This piece joins two round tubes, 50.8 mm outside, in the arches of a portable car canopy. Their centre lines lie in one plane and enclose 120 degrees, both at the ridge and at the eaves, and the tubes are pushed in by hand and must stop firmly without pins. One or two round side sockets, 53.975 mm outside, are joined to it at mid-length, square to that plane. Light snow bends the joint with up to 187 N·m. It lives outdoors, and tubes and sockets get a 0.07 mm coat on every face. We need 540,000 a year; the tube lengths will be set from wherever the tubes come to rest.

One bent tube can be socket, corner and stop at once. I use S235 tube of 53.975 x 1.2 mm: its 51.575 mm bore leaves 0.775 mm round a bare 50.8 mm tube and about 0.5 mm once both are coated. The wall is thick enough to MIG weld the side sockets. In plain bending a straight tube of this size sees 187,000 / 2,570 = 73 MPa. The bend also flattens under load, which bends its wall across the tube: the handbook factor for a long bend is 1.8 / (1.2 x 170 / 26.4²)^(2/3) = 4.1, so up to 300 MPa, above the steel's yield of 235 MPa. The tubes in its ends and the welded side sockets hold this short bend rounder, but by how much I can't say. The contact at the mouths is higher than 73 MPa too, and both places need a load test.

It is bent once on a mandrel, through 60 degrees, at 170 mm centre-line radius. That is just over three diameters, which the thin wall needs. The 82 mm straight at each end gives the bender's clamp 1.5 diameters.

The bend is also the stop. A coated tube slides through the straight and 14 mm into the curve, where its rim meets the outer wall and its side the inner wall. It wedges there, 96 mm deep; in bare steel it would go 17 mm into the curve and 99 mm deep, so the tube lengths must be set from coated parts. Both arms are equal, so the piece has no left or right hand.

The part in CadQuery (millimetres):

```python
"""Elbow."""

from math import cos, radians, sin, tan
import cadquery as cq

SOCKET_D = 53.975
SOCKET_WALL = 1.2
PITCH = 30  # at this pitch the eaves and the ridge take the same elbow
BEND_R, ARM_L = 170, 82  # the thin wall needs 3 diameters of radius, and the bender's clamp 1.5 of straight
SOCKET_R = SOCKET_D / 2
SIN, COS, TAN = sin(radians(PITCH)), cos(radians(PITCH)), tan(radians(PITCH))
REACH = BEND_R * TAN + ARM_L  # from the corner to the mouth of an arm


def gable(left, right):
    """Two legs that fall at the roof's pitch from a corner at the origin."""
    return (-left * COS, -left * SIN), (0, 0), (right * COS, -right * SIN)


left_mouth, _, right_mouth = gable(REACH, REACH)
bend_start, _, bend_end = gable(BEND_R * TAN, BEND_R * TAN)

path = (
    cq.Workplane("XZ")
    .moveTo(*left_mouth)
    .lineTo(*bend_start)
    .threePointArc((0, BEND_R - BEND_R / COS), bend_end)
    .lineTo(*right_mouth)
)

mouth = cq.Plane(
    origin=(left_mouth[0], 0, left_mouth[1]), xDir=(0, 1, 0), normal=(COS, 0, SIN)
)
elbow = (
    cq.Workplane(mouth)
    .circle(SOCKET_R)
    .circle(SOCKET_R - SOCKET_WALL)
    .sweep(path)
)

result = elbow
```
